Lift of up to 0.3 N hangs on this shaft, which carries one propeller of a toy quadcopter at up to 7,400 rpm. It runs in two oil-filled sintered bushes with 2.0 mm bores, whose outer faces are 7.9 mm apart; above the upper one an acetal gear with a plain 1.76 mm bore, 6.9 mm deep, is pressed on after the shaft has been put up through the bushes, and turns the propeller itself. The finished set should have 0.2 mm of end play, and crashes knock the propeller sideways. Four go into each craft, or 1,200,000 a year.

Everything here follows from going in from below and being pulled upward. A head 3.4 mm across and 0.8 mm thick bears under the lower bush and takes the lift, which reaches the shaft through the gear's press fit.

The shaft is headed from 420 stainless wire, which wastes little metal and suits this volume. It is then knurled, hardened against wear and bending, and ground to 1.97 mm where it runs, 0.03 mm under the bushes.

Above the journal it steps down to 1.8 mm, so the knurled end passes the bushes without touching them. The knurl bites into the 1.76 mm bore, so shaft and gear turn together.

The journal ends 7.9 mm above the head, while the gear sits at 8.1 mm. The step therefore never stops the gear, and a feeler can set the end play. Reaching 14.5 mm above its head, the shaft stays 0.5 mm clear of the bore's floor.

CAD program (CadQuery, mm):

```python
"""Propeller shaft."""

import cadquery as cq

MOTOR_FACE = 23.5
CARRIER_TOP = MOTOR_FACE + 1
TUBE_BOTTOM = 17.6
FLANGE_T = 0.5
SHAFT_D, SHAFT_LONG, SHAFT_HEAD_D, SHAFT_HEAD_T, END_PLAY = 1.97, 14.5, 3.4, 0.8, 0.2  # the gear is pressed down onto a forked feeler as thick as the play
KNURL_D = 1.8
SHAFT_Z = TUBE_BOTTOM - FLANGE_T - END_PLAY
GEAR_SEAT = CARRIER_TOP + FLANGE_T
JOURNAL_LONG = GEAR_SEAT - END_PLAY - SHAFT_Z


def shaft_profile(d):  # head, journal of diameter d, and the thinner end that is knurled for the gear
    head = SHAFT_HEAD_D / 2
    return [(0, -SHAFT_HEAD_T), (head - 0.25, -SHAFT_HEAD_T), (head, 0.25 - SHAFT_HEAD_T), (head, 0), (d / 2, 0), (d / 2, JOURNAL_LONG - 0.3),
            (KNURL_D / 2, JOURNAL_LONG), (KNURL_D / 2, SHAFT_LONG - 0.3), (KNURL_D / 2 - 0.15, SHAFT_LONG), (0, SHAFT_LONG)]


result = (
    cq.Workplane("XZ")
    .polyline(shaft_profile(SHAFT_D))
    .close()
    .revolve(360, (0, 0, 0), (0, 1, 0))
)
```
